This wheel leads the rubber track round at the front of a 171 kg tracked mower and also carries weight. 600 are needed a year.

- The axle is 116 mm above the ground; the track under the wheel is 26 mm thick.
- The track has two rows of guide lugs, 20 mm high. The wheel runs between them, in a gap of 20 mm at their roots that widens towards their tips.
- It turns on two sealed bearings, 47 mm outside and 14 mm wide, whose inner rings stand 16 mm apart on the axle.
- The fork round it is 82.5 mm wide inside.
- When the mower reverses at peak torque, both runs of track pull on it: 2 x 1640 N, about 3.3 kN.
- It meets mud, stones, water and road salt.

The axle height less the track leaves a radius of 90 mm, so the wheel is 180 mm across. Its rim is 16 mm wide, which gives 2 mm to the lugs on each side.

The section goes from a narrow rim to a wide hub, and stones will strike it. A ductile iron sand casting gives that form in one piece, and 600 a year carry a simple pattern. The 9 mm web is solid, so mud can't lodge in openings, and it stays clear of the lugs where they reach 20 mm inside the rim. Rim and hub each have 1 mm of draft towards the web, with fillets of 3 and 4 mm.

The hub is 64 mm across and 44 mm wide: two bearings and the 16 mm between them. Its 41 mm middle bore leaves a 3 mm shoulder behind each outer ring. Rim, hub faces and bearing seats are turned after casting. Left sharp, the rim's two outer edges would cut into the track's rubber. Each has a 1 mm chamfer, turned with the rim, and 14 mm of the rim's width still bears on the track.

The part in build123d (millimetres):

```python
"""Idler."""

import math
from build123d import *

LEAD_IN = 0.5
PRESS = 0.01
IDLER_D, IDLER_RIM_W, IDLER_RIM_T, IDLER_WEB, IDLER_HUB_D, IDLER_HUB_W, IDLER_BORE = 180, 16, 8, 9, 64, 44, 41
BEARING = {"6202": (15, 21.4, 35, 11), "6204": (20, 28.6, 47, 14)}  # bore, inner ring, outside, width
IDLER_SPAN = IDLER_HUB_W - 2 * BEARING["6204"][3]


def rounded(points):
    """A face through (u, v) or (u, v, corner radius)."""
    spots, turns = [Vector(p[0], p[1]) for p in points], []
    for k, point in enumerate(points):
        here, radius = spots[k], point[2] if len(point) > 2 else 0
        back, on = (spots[k - 1] - here).normalized(), (spots[(k + 1) % len(spots)] - here).normalized()
        half = math.radians(back.get_angle(on)) / 2
        reach = radius / math.tan(half)
        turns.append((here + back * reach, here + (back + on).normalized() * (radius / math.sin(half) - radius), here + on * reach) if radius else (here,))
    edges = [Edge.make_three_point_arc(*turn) for turn in turns if len(turn) == 3]
    edges += [Edge.make_line(a[-1], b[0]) for a, b in zip(turns, turns[1:] + turns[:1]) if (a[-1] - b[0]).length > 1e-6]
    return Face(Wire(edges))


def turned(profile):
    """A piece turned about z from its (radius, z) profile."""
    with BuildPart() as piece:
        with BuildSketch(Plane.XZ):
            add(rounded(profile))
        revolve(axis=Axis.Z)
    return piece.part


def bearing_bores(seat_d, bore_d, span, face):
    """The inside of a hub with a bearing seat at each face, from +z to -z."""
    half = [(seat_d / 2 + LEAD_IN, face), (seat_d / 2, face - LEAD_IN), (seat_d / 2, span / 2), (bore_d / 2, span / 2)]
    return half + [(r, -z) for r, z in reversed(half)]


IDLER_DRAFT = 1  # of rim and hub, over their height above the web


def idler_outside(stock=0):
    """Half the idler's section, from the rim's inner edge to the hub's face."""
    rim, hub = IDLER_D / 2 - IDLER_RIM_T, IDLER_HUB_D / 2
    return [(rim, IDLER_RIM_W / 2), (rim - IDLER_DRAFT, IDLER_WEB / 2, 3), (hub + IDLER_DRAFT, IDLER_WEB / 2, 4), (hub, IDLER_HUB_W / 2), *[(hub - stock / 20, IDLER_HUB_W / 2 + stock)] * bool(stock)]


IDLER_CHAMFER = 1  # of the rim's outer edges, which would cut the track's rubber
half = [(IDLER_D / 2, IDLER_RIM_W / 2 - IDLER_CHAMFER), (IDLER_D / 2 - IDLER_CHAMFER, IDLER_RIM_W / 2), *idler_outside()]

result = turned([*[(p[0], -p[1], *p[2:]) for p in reversed(half)], *half, *bearing_bores(BEARING["6204"][2] - PRESS, IDLER_BORE, IDLER_SPAN, IDLER_HUB_W / 2)])
```
